Each end wall of a jewelry box carries the screw of a ribbon that stops the lid. Design the lining for that wall.

Datum: the middle of the wall, at the top of the floor covering. The wall's inner face is 100.7 mm long, with neighbours at 135 degrees that are lined in the same way. Wall and rim are flush and run up to 55 mm, where the lid's lining comes down to meet this one. A 3 mm screw enters the wall on the centre line, 38 mm up. It clamps a 10 mm wide ribbon against the lining, under a cup washer 9 mm across.

The ribbon can pull with 55 N along the wall, and the screw, not the lining, must take that. The screw is driven after the lining is in place, by hand, inside the box. Jewelry rubs against the surface, and it must be safe for silver. Two a box, so 6,000 a year.

The lining has to be there first and the screw has to find its pilot through it, so the panel needs a hole. I make it 3.2 mm, on the centre line and 38 mm up: the 3 mm screw passes without dragging the felt round, and the 9 mm washer and the ribbon hide the edge. The hole also shows the fitter where the pilot is.

The material is 1 mm self-adhesive polyester felt with an acid-free adhesive. Wool felt won't do, as it gives off sulphur compounds that tarnish silver; the dye and the adhesive must be free of sulphur too. It is thin, so it holds the ribbon only 1 mm off the wall and adds little bending to the screw.

The panel is 100 mm long. The 1 mm thickness shortens the visible face by 0.8 mm at 135 degree corners, from 100.7 to 99.9 mm, so square ends just meet the neighbours. Its height is the full 55 mm, up to the lid's lining. One stroke of a steel-rule die cuts outline and hole together, which keeps the hole in the right place.

The part in FreeCAD (millimetres):

```python
"""End liner."""

from math import radians, tan
import FreeCAD as App
import Part
from FreeCAD import Vector

WIDTH = 192
CORNER = 39                 # cut off each corner at 45 degrees
MITRE = 22.5
PARTING_Z = 72              # top of the rim
BASE = 15
WALL = 12
WALL_INSET = 4              # from the box's outline in to the wall's outer face
FELT = 1
STAY_Z = 55
CUP_BORE = 3.2
END_FACE = WIDTH - 2 * CORNER
INSIDE = WALL_INSET + WALL
FLOOR_Z = FELT + BASE
LINER_Z = FLOOR_Z + FELT
LINER_HEIGHT = PARTING_Z - LINER_Z


def face_length(face, inset):
    return face - 2 * inset * tan(radians(MITRE))


def liner_length(face):
    return round(face_length(face, INSIDE + FELT))


face = END_FACE
height = LINER_HEIGHT
stay_z = STAY_Z - LINER_Z

length = liner_length(face)
panel = Part.makeBox(length, FELT, height, Vector(-length / 2, 0, 0))
bore = Part.makeCylinder(CUP_BORE / 2, FELT, Vector(0, 0, stay_z), Vector(0, 1, 0))

result = panel.cut(bore)
Part.show(result)
```
